- The front of a charging dock, through which infrared beacons guide a floor robot home.
- Measure from the floor and from the foot of the dock's front face.
- The dock's tower is 130 mm wide and 55 deep, with 16 mm corners; its sides lean in 0.6° toward the top.
- The opening starts 14 above the floor and ends under the cap at 89.3. It takes in the whole front and both corners, and runs back 20 mm along each side at the bottom, 21.5 from 1.5 higher up and 23 at the top. It is cut 0.1 larger than this at its lower and rear edges.
- The tower's walls beside it are 3.4 mm thick; the outside must be flush.
- The beacons sit on a board 13 mm behind the front, within 30 mm of the middle, and shine forward and to both sides.
- Beside the board, 46 mm to each side of the middle and 12 behind the front, stands a pillar up to 11.6 mm thick.
- People shouldn't see the board. Shoes and vacuum cleaners will knock it.

Dark polycarbonate hides the board, lets the infrared through and stands knocks at floor level.

The pane is one piece that wraps round both corners. A flat front pane would leave the tower's solid sides beside the beacons, and the robot has to see them from the side as well. The side wings reach past the board, which stands 13 mm back. The pillars still shade light that leaves square to the side, about 20° either way from a beacon at the board's end and 7° from one in the middle; what passes ahead of them leaves through the corners.

Its wall is 3.4 mm, the same as the tower's. The edges then meet over their full thickness, which gives the glue a proper face and keeps both surfaces flush. The gap at the edge is only 0.03 mm, so little of the joint shows.

The piece is injection moulded. It follows the tower's 0.6° lean inside and out, so the wall stays even and the part draws straight off its core. The wings' rear edges slope back toward the top, so it can be lowered into the opening from above before the cap goes on.

The model, in CadQuery:

```python
"""Dock window. The floor is z = 0; the dock's front face stands at y = 176 at its foot, and +y runs back into the dock."""

import cadquery as cq

DRAFT = 0.6
DOCK_W = 130
DOCK_H = 92.7
DOCK_Y0 = 176
DOCK_Y1 = 231
DOCK_CORNER = 16
DOCK_WINDOW_Y = 199
DOCK_WINDOW_Z = 14
DOCK_WALL = 3.4
BASE_Z = 1
CAP_Z = DOCK_H - DOCK_WALL


def tower(t=0):
    outline = (
        cq.Sketch()
        .rect(DOCK_W - 2 * t, DOCK_Y1 - DOCK_Y0 - 2 * t)
        .vertices()
        .fillet(DOCK_CORNER - t)
    )
    return (
        cq.Workplane("XY", origin=(0, (DOCK_Y0 + DOCK_Y1) / 2, BASE_Z))
        .placeSketch(outline)
        .extrude(CAP_Z - BASE_Z, taper=DRAFT)
    )


def dock_window_side(grow=0):
    return (
        cq.Workplane("YZ")
        .polyline([
            (DOCK_Y0 - 5, DOCK_WINDOW_Z - grow),
            (DOCK_WINDOW_Y - 3 + grow, DOCK_WINDOW_Z - grow),
            (DOCK_WINDOW_Y - 1.5 + grow, DOCK_WINDOW_Z + 1.5),
            (DOCK_WINDOW_Y + grow, DOCK_H),
            (DOCK_Y0 - 5, DOCK_H),
        ])
        .close()
        .extrude(70, both=True)
    )


result = tower().cut(tower(DOCK_WALL)).intersect(dock_window_side(0.07))
```
